A tractor gear pump hangs on its cover, which also closes the chamber and carries the front bearings. All positions are from the mounting face and the midpoint between the two shafts, which lie 16.5 mm above and below it. Four machine studs need 9.3 mm holes on 75 × 90 mm, and a 60 mm bore round the upper shaft takes a 6 mm high pilot. Nothing else may stand proud. Each shaft runs in a 20 × 20 mm bush, whose leakage must return to the inlet; the upper one passes an 18 × 30 × 7 seal, held by a 1.2 mm circlip and changed from the front. Behind, the chamber's mouth is two 39 mm bores joined by a straight wall on the outlet side, which is the left seen from the front. The inlet is on the right; a groove in the pressure plate behind the cover leads to it from 12 mm right of the midpoint, 7 mm above and below. Four M10 × 30 bolts at ±28, ±29.5 mm, with 6 mm heads on 2.2 mm washers, must enter the housing by 15.5 mm. Oil pushes the cover off with up to 87 kN and, through the bushes, sideways with up to 17 kN. Yearly need: 20,000.

The bolts set the thickness. Their heads need seats 9.2 mm deep to stay 1 mm under the mounting face, and 30 − 2.2 − 15.5 = 12.3 mm remains beneath, so the cover is 21.5 mm thick.

That is too thin for a 20 mm bush behind the shaft seal. A boss 4.5 mm high on the back makes the room. It follows the chamber's outline at 38.96 mm, so it also centres the cover and passes the side load to the housing, which joint friction alone would not hold.

I cast it in A356 in a gravity die parted round the flange's edge. Pockets 4 mm deep, with 5° of draft, lighten the front and leave ribs and a rim. The pilot is a hub with five arms, turned to 59.9 mm; the upper bolt wells cut into its circle, so a full disc isn't possible. Boss and bush seats are bored in one clamping, and the pilot and seal bore are set from the upper bush seat.

The part in build123d (millimetres):

```python
"""Cover. z = 0 is the mounting face, with the pilot toward +z; y points up and x toward the inlet."""

import math
from build123d import *

CENTRES = 33
AXIS_Y = CENTRES / 2
AXES = [(0, AXIS_Y), (0, -AXIS_Y)]
STOCK, DRAFT, POCKET_DRAFT = 1.2, 2, 5
DRILL_POINT, LEAD_IN, EDGE_BREAK = 140, 0.5, 0.3
FLANGE_W, FLANGE_H, FLANGE_T, EAR_T, PARTING, SEAM = 93, 114.5, 10.5, 15.5, 6.5, 0.15
MOUNT_X, MOUNT_Y, MOUNT_D = 37.5, 45, 9.3
CROWN_X, CROWN_R, WAIST_X, WAIST_R = 11, 40, 42, 12
PILOT_D, PILOT_H, HUB_R, ARMS, ARM_W, TIP_W, TIP_FROM = 59.9, 6, 19, 5, 6.5, 11, 26.5
POCKET_DEPTH, SPOKE_W, EYE_R = 4, 4.5, 8.3
RIM = [(4, 53), (41.7, 48.5), (41.7, 12), (37.5, 2)]  # inner edge, from the middle rib to the waist
UPPER_RING_R, LOWER_RING_R, IDLER_BOSS_R, RING_H, DIMPLE_DEPTH = 31.5, 33, 15.5, 0.5, 1
EJECTOR_MARKS, EJECTOR_D = [(12, -43), (32, -9)], 5
NOTCH = [(38, 7.5), (32, 8), (38, 21)]  # beside the lug on the cover's back
COVER_T, EAR_R = 21.5, FLANGE_W / 2 - MOUNT_X
BOLT_X = 28
BOLT_Y = 29.5
SEAT_D, SEAT_DEPTH, WELL_R, WELL_DEPTH = 20.5, 9.2, 10.75, 6.2  # takes an ISO 2725 socket with the 10 square, 20 across
BOLT_HOLE_D = 11
BOSS_D, BOSS_H, BOSS_WAIST_R, BOSS_BREAK = 38.96, 4.5, 8, 0.2  # 39 f7
JOINT_R = 35
LUG_R = 8.5
BUSH_D = 20
BUSH_SEAT = 22
GALLERY_X, GALLERY_Y, GALLERY_D, GALLERY_L = 12, 7, 4.5, 21.2
RECESS_X, RECESS_Y, RECESS_D, RECESS_W = 4, 13.3, 19, 2  # joins each seat's far end to its gallery
GALLERIES, RECESSES = [(GALLERY_X, GALLERY_Y), (GALLERY_X, -GALLERY_Y)], [(RECESS_X, RECESS_Y), (RECESS_X, -RECESS_Y)]
PLATE_WAIST_R = 4
LIP_SEAL_D, LIP_SEAL_W = 30, 7
CLIP_Z = 2.6
CLIP_GROOVE_D = 31.4
CLIP_GROOVE_W = 1.3
SHOULDER = CLIP_Z - LIP_SEAL_W - 0.3  # the circlip still enters over the widest seal
CORNERS = [(-1, 1), (1, 1), (1, -1), (-1, -1)]
MOUNTS, BOLTS = [(x * MOUNT_X, y * MOUNT_Y) for x, y in CORNERS], [(x * BOLT_X, y * BOLT_Y) for x, y in CORNERS]
UP, DOWN = (Align.CENTER, Align.CENTER, Align.MIN), (Align.CENTER, Align.CENTER, Align.MAX)
OUTWARD = (Align.MIN, Align.CENTER)


def tan(degrees):
    return math.tan(math.radians(degrees))


def level(shape, z):
    """The edges that lie at height z."""
    return shape.edges().filter_by(lambda e: all(abs((e @ t).Z - z) < 1e-3 for t in (0, 0.5, 1)))


def kinks(sketch):
    """The corners of a sketch that aren't rounded yet."""
    def sharp(v):
        ways = [e % t for e in sketch.edges() for t in (0, 1) if (e @ t - Vector(v)).length < 1e-4]
        return abs(ways[0].dot(ways[1])) < 0.9999
    return sketch.vertices().filter_by(sharp)


def point(d):
    """The length of a drill's point."""
    return d / 2 / tan(DRILL_POINT / 2)


def drilling(d, depth, thread=0, tapped=0, sink=0, sink_angle=90):
    """The room of a blind hole down from z = 0, with its drill point, thread and countersink."""
    with BuildPart(mode=Mode.PRIVATE) as room:
        with BuildSketch(Plane.XZ):
            Polygon((0, 0), (0, -depth - point(d)), (d / 2, -depth), (d / 2, 0), align=None)
            Polygon((0, 0), (0, -sink / 2 / tan(sink_angle / 2)), (sink / 2, 0), align=None)
            if thread:
                Rectangle(thread / 2, tapped, align=(Align.MIN, Align.MAX))
        revolve(axis=Axis.Z)
    return room.part


def joint_outline():
    """Where cover and housing meet: an oval with a lug for each bolt."""
    with BuildSketch(mode=Mode.PRIVATE) as outline:
        SlotCenterToCenter(CENTRES, 2 * JOINT_R, rotation=90)
        with Locations((BOLT_X, 0), (-BOLT_X, 0)):
            SlotCenterToCenter(2 * BOLT_Y, 2 * LUG_R, rotation=90)
        fillet(kinks(outline), 5)
    return outline.sketch


def flange_outline():
    with BuildSketch(mode=Mode.PRIVATE) as outline:
        with BuildLine():
            ear = CenterArc((MOUNT_X, MOUNT_Y), EAR_R, 0, 120, mode=Mode.PRIVATE)
            slope = PointArcTangentLine((CROWN_X, FLANGE_H / 2), ear, Side.LEFT)
            RadiusArc(slope @ 1, ear @ 0, EAR_R)
            Polyline(ear @ 0, (FLANGE_W / 2, 0), (0, 0), (0, FLANGE_H / 2), slope @ 0)
        make_face()
        mirror(about=Plane.XZ)
        with Locations((WAIST_X + WAIST_R, 0)):
            Circle(WAIST_R, mode=Mode.SUBTRACT)
        mirror(about=Plane.YZ)
        fillet(kinks(outline).filter_by(lambda v: abs(v.Y) > MOUNT_Y), CROWN_R)
        fillet(kinks(outline), 6)
    return outline.sketch


def pocket_outlines():
    """The four pockets in the mounting face, between rim, ribs, rings and the eyes of the mounting holes."""
    with BuildSketch(mode=Mode.PRIVATE) as pockets:
        Polygon(*[(x, -y) for x, y in RIM], *RIM[::-1], align=None)
        with Locations(*[(MOUNT_X + EYE_R, side * (MOUNT_Y + EYE_R)) for side in (1, -1)]):
            RectangleRounded(4 * EYE_R, 4 * EYE_R, EYE_R, mode=Mode.SUBTRACT)
        with Locations(AXES[1]):
            Circle(IDLER_BOSS_R, mode=Mode.SUBTRACT)
        spoke = Pos(AXES[0]) * Rot(Z=360 / ARMS - 90)
        with Locations(spoke):
            Circle(UPPER_RING_R, mode=Mode.SUBTRACT)
            Rectangle(FLANGE_W, SPOKE_W, align=OUTWARD, mode=Mode.SUBTRACT)
        with BuildSketch(mode=Mode.PRIVATE) as half_ring:
            Circle(LOWER_RING_R)
            split(bisect_by=Plane.XZ)
        add(spoke * half_ring.sketch, mode=Mode.SUBTRACT)
        fillet(kinks(pockets), 2.5)
        mirror(about=Plane.YZ)
    return pockets.sketch


def drafted(outline, start, end, angle=DRAFT, blend=0):
    """An outline at height start, narrowing up or down to height end, where its edge may be rounded."""
    solids = []
    for face in outline.faces():
        with BuildPart(mode=Mode.PRIVATE) as body:
            extrude(Pos(Z=start) * face, end - start, dir=(0, 0, 1))
            if angle:
                draft(body.faces().filter_by(Plane.XY, reverse=True), Plane.XY.offset(start), math.copysign(angle, end - start))
            if blend:
                fillet(level(body, end), blend)
        solids.append(body.solid())
    return Part(solids)


def pilot_gap(width, inner, outer, corner=0):
    """The part of a ring that lies between two of the pilot's arms, about +y."""
    with BuildSketch(mode=Mode.PRIVATE) as gap:
        Circle(outer)
        Circle(inner, mode=Mode.SUBTRACT)
        with PolarLocations(0, ARMS, -90):
            Rectangle(FLANGE_W, width, align=OUTWARD, mode=Mode.SUBTRACT)
        add(gap.faces().sort_by(Axis.Y)[-1], mode=Mode.REPLACE)
        if corner:
            fillet(kinks(gap), corner)
    return gap.face()


def figure_eight(d, waist=PLATE_WAIST_R):
    with BuildSketch(mode=Mode.PRIVATE) as outline:
        with Locations(*AXES):
            Circle(d / 2)
        split(bisect_by=Plane.YZ)
        fillet(kinks(outline).sort_by(Axis.X)[-1], waist)
        mirror(about=Plane.YZ)
    return outline.sketch


def chamber_outline(d):
    """Both bores, joined by a straight wall on the outlet side."""
    with BuildSketch(mode=Mode.PRIVATE) as outline:
        add(figure_eight(d, BOSS_WAIST_R))
        Rectangle(d / 2, CENTRES, align=(Align.MAX, Align.CENTER))
    return outline.sketch


def bearing_rooms():
    """Both bush seats with their drains, down from z = 0."""
    gallery = drilling(GALLERY_D, GALLERY_L, sink=GALLERY_D)
    with BuildPart(mode=Mode.PRIVATE) as rooms:
        with Locations(*AXES):
            Cylinder(BUSH_D / 2, BUSH_SEAT, align=DOWN)
            Cone(BUSH_D / 2, BUSH_D / 2 + LEAD_IN, LEAD_IN, align=DOWN)
        with BuildSketch(Plane.XY.offset(-BUSH_SEAT)):
            SlotCenterPoint((Vector(AXES[0]) + RECESSES[0]) / 2, RECESSES[0], RECESS_D)
            mirror(about=Plane.XZ)
        extrude(amount=RECESS_W)
        with Locations(*GALLERIES):
            add(gallery)
    return rooms.part


def cover_casting():
    top = PILOT_H + STOCK
    flange, pockets, joint = flange_outline(), pocket_outlines(), joint_outline()
    dimple, window = pilot_gap(ARM_W, HUB_R, TIP_FROM, 2), pilot_gap(TIP_W, TIP_FROM - 3, UPPER_RING_R + 1)
    half_gap = split(pilot_gap(ARM_W, TIP_FROM - 3, UPPER_RING_R + 1), Plane.YZ)
    with BuildSketch() as ledges:  # the upper arms have a straight flank, so a ledge runs right round each upper well
        add(Pos(AXES[0]) * Rot(Z=360 / ARMS) * half_gap)
        mirror(about=Plane.YZ)
    with BuildSketch() as front:  # the parting leaves a seam round the flange
        add(flange)
        offset(amount=-SEAM)
    with BuildSketch() as ears:  # round the mounting holes, each tied to its bolt lug
        for hole, bolt in zip(MOUNTS, BOLTS):
            SlotCenterPoint(bolt, hole, 2 * EAR_R - 0.4)
    with BuildSketch() as back:
        add(joint)
        for x, y in CORNERS:
            Polygon(*[(x * a, y * b) for a, b in NOTCH][::-x * y], align=None, mode=Mode.SUBTRACT)
        fillet(kinks(back), 1.8)
    with BuildSketch() as pilot, Locations(AXES[0]):
        Circle(PILOT_D / 2 + STOCK + PILOT_H * tan(DRAFT))
    with BuildSketch() as wells, Locations(*BOLTS):
        Circle(WELL_R)
    with BuildPart() as casting:
        add(drafted(front.sketch, -PARTING, STOCK))
        add(drafted(flange, -PARTING, -FLANGE_T))
        add(drafted(back.sketch, -FLANGE_T, -COVER_T - STOCK))
        fillet(casting.faces().filter_by(Plane.XY).filter_by_position(Axis.Z, -EAR_T, -PARTING - 1)[0].inner_wires()[0].edges(), 1.5)
        add(drafted(ears.sketch, -FLANGE_T, -EAR_T, blend=1))
        add(drafted(chamber_outline(BOSS_D + 2 * STOCK), -COVER_T - STOCK, -COVER_T - BOSS_H - STOCK))
        fillet(casting.faces().filter_by(Plane.XY).sort_by(Axis.Z)[1].inner_wires()[0].edges(), 1.5)
        add(drafted(pockets, STOCK, -POCKET_DEPTH, POCKET_DRAFT, 1.5), mode=Mode.SUBTRACT)
        with Locations(*[(side * x, y, -POCKET_DEPTH) for x, y in EJECTOR_MARKS for side in (1, -1)]):
            Cone(EJECTOR_D / 2, EJECTOR_D / 2 - 0.2, 0.2, align=UP)
        add(drafted(pilot.sketch, STOCK, top))
        for k, floor in enumerate((-DIMPLE_DEPTH, RING_H, -DIMPLE_DEPTH, -DIMPLE_DEPTH, RING_H)):  # leaves a hub with five arms
            place = Pos(AXES[0]) * Rot(Z=k * 360 / ARMS)
            add(place * drafted(dimple, top, floor, blend=1 if floor < 0 else 0), mode=Mode.SUBTRACT)
            add(place * drafted(window, top, RING_H, POCKET_DRAFT), mode=Mode.SUBTRACT)
        add(drafted(ledges.sketch, top, RING_H), mode=Mode.SUBTRACT)
        add(drafted(wells.sketch, top, -WELL_DEPTH, blend=1.5), mode=Mode.SUBTRACT)
    return casting.part


def seal_bore():
    """(r, z) of the seal's seat, from the mouth to the shoulder."""
    r = LIP_SEAL_D / 2
    return [(r + tan(30), PILOT_H), (r, PILOT_H - 1), (r, SHOULDER)]


casting, boss, bearings = cover_casting(), chamber_outline(BOSS_D), bearing_rooms()
with BuildPart() as cover:
    add(casting)
    split(bisect_by=Plane.XY.offset(-COVER_T))
    extrude(Pos(Z=-COVER_T) * boss, BOSS_H, dir=(0, 0, -1))
    chamfer(level(cover, -COVER_T - BOSS_H), BOSS_BREAK)
    with BuildSketch(Plane.XZ.offset(-AXIS_Y)):  # mounting face, pilot, seal seat and circlip groove
        r = PILOT_D / 2
        Polygon((0, SHOULDER), *seal_bore()[::-1], (r - LEAD_IN, PILOT_H), (r, PILOT_H - LEAD_IN), (r, 0),
                (FLANGE_H, 0), (FLANGE_H, 2 * PILOT_H), (0, 2 * PILOT_H), align=None)
        with Locations((0, CLIP_Z)):
            Rectangle(CLIP_GROOVE_D / 2, CLIP_GROOVE_W, align=Align.MIN)
    revolve(axis=Axis((0, AXIS_Y, 0), (0, 0, 1)), mode=Mode.SUBTRACT)
    chamfer(cover.faces().sort_by_distance(MOUNTS[0])[0].outer_wire().edges(), EDGE_BREAK)
    with Locations(Pos(), Pos(Z=-EAR_T) * Rot(X=180)), Locations(*MOUNTS):
        CounterSinkHole(MOUNT_D / 2, MOUNT_D / 2 + EDGE_BREAK, EAR_T / 2, 90)
    with Locations(*BOLTS):
        Hole(BOLT_HOLE_D / 2)
        Cylinder(SEAT_D / 2, SEAT_DEPTH, align=DOWN, mode=Mode.SUBTRACT)
    add(Pos(Z=-COVER_T - BOSS_H) * Rot(X=180) * bearings, mode=Mode.SUBTRACT)

result = cover.part
```
